A submarine steers by tilting its propeller together with the duct round it. Datum: the point where the two tilt axes cross; distances are aft along the propeller's axis.

- Carrier: aft face at 8 mm, hub 42 mm across, M3 threads on a 33 mm circle at top, bottom and sides. Struts 11 mm wide run up and down from the hub. The motor's nose, 24 mm across, reaches 18 mm; its shaft, 10 mm across, runs on to the propeller.
- Propeller: right-handed, 81 mm across, hub from 24 to 48 mm, with the blades inside that length; torque 1 N·m.
- A ring round the front, 16 mm wide and centred on the datum, has a 100 mm bore with flats 49.1 mm above and below; the duct tilts 15° in it.
- The hull's cone ends at 19 mm with a lip 116 mm in bore and 120 outside. Both tilts together reach 21°.
- The stern edge serves as a handhold: 250 N in any direction, 46 mm aft.
- Sea water; 12 a year.

The bore is 84 mm, which leaves 1.5 mm at the blade tips. A rounded mouth, 95 mm across, leads water in and still swings inside the ring. Behind it the neck is 90 mm across, with a 3 mm wall and twelve ribs. The ribs slope down aft, so at 21° they pass the cone's lip by about 2 mm.

The stern edge is a flange 126 mm across and 8 mm thick, which a hand can grip. With the drives live it can crush or cut that hand: at 21° the 23 mm between flange and cone close to under 3 mm, and the blades turn about 9 mm inside the outlet. The stop switch on the hull must cut the propeller and tilt drives before anyone takes hold, so a label on the flange's aft face says "STOP DRIVES BEFORE HOLDING" in letters 5 mm high. It is polyester, 0.4 mm thick and printed on its back, and is glued into a pocket 9 mm wide and 0.5 mm deep that runs 150° across the top. There hands can't catch its edges. Eight vanes join the duct to its hub. They are skewed 10° against the propeller's swirl. A slanting pull at the rim tilts the duct with 250 × 70 mm = 17.5 N·m: 17,500 / (4 × 31) + 250 / 8 = 172 N on the worst vane, or about 40 MPa in its 11 × 2.4 mm section. PA12 bears about 45, so this must be tested. A sideways pull at the rim twists the duct with 250 × 63 mm = 15.8 N·m. That would bend the vanes flatwise to about 66 MPa if they bore it alone, but after 0.3 mm the notches bear on the carrier's struts, which take the twist.

Notches let the carrier's struts through, and four M3 screws clamp 5 mm of hub. Vanes, hub and flange in one piece would need a costly mould, so it is sintered.

The model, in CadQuery:

```python
"""Duct."""

import cadquery as cq

CLEAR = {3: 3.4, 4: 4.5, 5: 5.5, 6: 6.6, 8: 8.5}


def outline(points):
    """A sketch of straight lines; a third number in a point rounds that corner."""
    corners = [p[:2] for p in points]
    sketch = cq.Sketch().polygon(corners + corners[:1])
    for p in points:
        if len(p) > 2:
            sketch = sketch.reset().vertices(cq.NearestToPointSelector((*p[:2], 0))).fillet(p[2])
    return sketch.reset()


def turned(points):
    """An outline of x and radius, revolved round the x axis."""
    return cq.Workplane("XZ").placeSketch(outline(points)).revolve(360, (0, 0, 0), (1, 0, 0))


def about_x(body, angle):
    return body.rotate((0, 0, 0), (1, 0, 0), angle)


def sector(x0, x1, r0, r1, start=0, end=360):
    """Part of a ring round the x axis."""
    ring = (
        cq.Workplane("XZ")
        .polyline([(x0, r0), (x1, r0), (x1, r1), (x0, r1)])
        .close()
        .revolve(end - start, (0, 0, 0), (1, 0, 0))
    )
    return about_x(ring, start)


PIVOT_X, STERN = 1750, 1800
GAP = 0.3
GIMBAL_HALF = 8
GIMBAL_R = 58
HUB_R = 21
NOSE_R = 12
STRUT_HALF = 5.5
HUB_SCREW_R = 16.5
DUCT_ANGLES = range(0, 360, 90)
POD_END = 18
HUB_START = 24
DUCT_BORE_R, DUCT_R, TAIL_RING_R, DUCT_MOUTH, DUCT_END, DUCT_SEAT = 42, 45, 63, -7, STERN - PIVOT_X, 13
BELL_R = 47.5  # the rounded mouth, which swings inside the gimbal ring
LABEL_R, LABEL_SPAN, LABEL_DEPTH = (51, 60), 75, 0.5  # pocket for the warning label, to each side of the top
VANES, VANE_SKEW = 8, -10  # they swirl the water against the right-handed propeller and take up its torque
PROPELLER_HUB_R = 14

back = DUCT_END - 8
duct = turned([
    (DUCT_MOUTH, DUCT_BORE_R, 4.4), (DUCT_MOUTH, BELL_R, 1), (DUCT_MOUTH + 3, BELL_R, 3), (4, DUCT_R, 10), (back, DUCT_R, 3),
    (back, TAIL_RING_R - 3), (back + 2, TAIL_RING_R, 2), (DUCT_END, TAIL_RING_R, 2.5), (DUCT_END, DUCT_BORE_R, 3),
])
duct = duct.cut(sector(DUCT_END - 1, DUCT_END, DUCT_BORE_R + 5, DUCT_BORE_R + 7.5))  # sets off the ring round the outlet
duct = duct.cut(sector(DUCT_END - LABEL_DEPTH, DUCT_END, *LABEL_R, -LABEL_SPAN, LABEL_SPAN))  # the label reads: STOP DRIVES BEFORE HOLDING

# ribs on the neck
rib = (
    cq.Workplane("XZ")
    .polyline([(26, DUCT_R - 1), (26, 50.5), (29, 50.5), (37, DUCT_R + 0.5), (37, DUCT_R - 1)])
    .close()
    .extrude(3, both=True)
)
for a in range(15, 360, 30):
    duct = duct.union(about_x(rib, a))

# notches for the carrier's struts
duct = duct.cut(
    cq.Workplane("XY")
    .box(20, 2 * (STRUT_HALF + GAP), 2 * GIMBAL_R)
    .translate((GIMBAL_HALF - 10 + GAP, 0, 0))
)

vane = (
    cq.Workplane("XY")
    .box(11, 2.4, DUCT_BORE_R + 1 - (NOSE_R + 2), centered=(True, True, False))
    .rotate((0, 0, 0), (0, 0, 1), VANE_SKEW)
    .translate((16, 0, NOSE_R + 2))
)
for k in range(VANES):
    duct = duct.union(about_x(vane, 22.5 + k * 360 / VANES))

hub = turned([
    (GIMBAL_HALF, NOSE_R + 0.2), (GIMBAL_HALF, HUB_R), (GIMBAL_HALF + 2, HUB_R, 8), (HUB_START - 2, PROPELLER_HUB_R + 2),
    (HUB_START - 2, 7), (POD_END + GAP, 7), (POD_END + GAP, NOSE_R + 0.2),
])
duct = duct.union(hub)

# screw holes in the hub, with seats open to the outside
seat = cq.Workplane("YZ", origin=(DUCT_SEAT, 0, 0))
screw = seat.center(0, HUB_SCREW_R).circle(CLEAR[3] / 2).extrude(-6)
head = (
    cq.Workplane("YZ", origin=(DUCT_SEAT, 0, HUB_SCREW_R))
    .moveTo(-3.1, 6)
    .lineTo(-3.1, 0)
    .threePointArc((0, -3.1), (3.1, 0))
    .lineTo(3.1, 6)
    .close()
    .extrude(12)
)
for a in DUCT_ANGLES:
    duct = duct.cut(about_x(screw, a)).cut(about_x(head, a))

result = duct
```
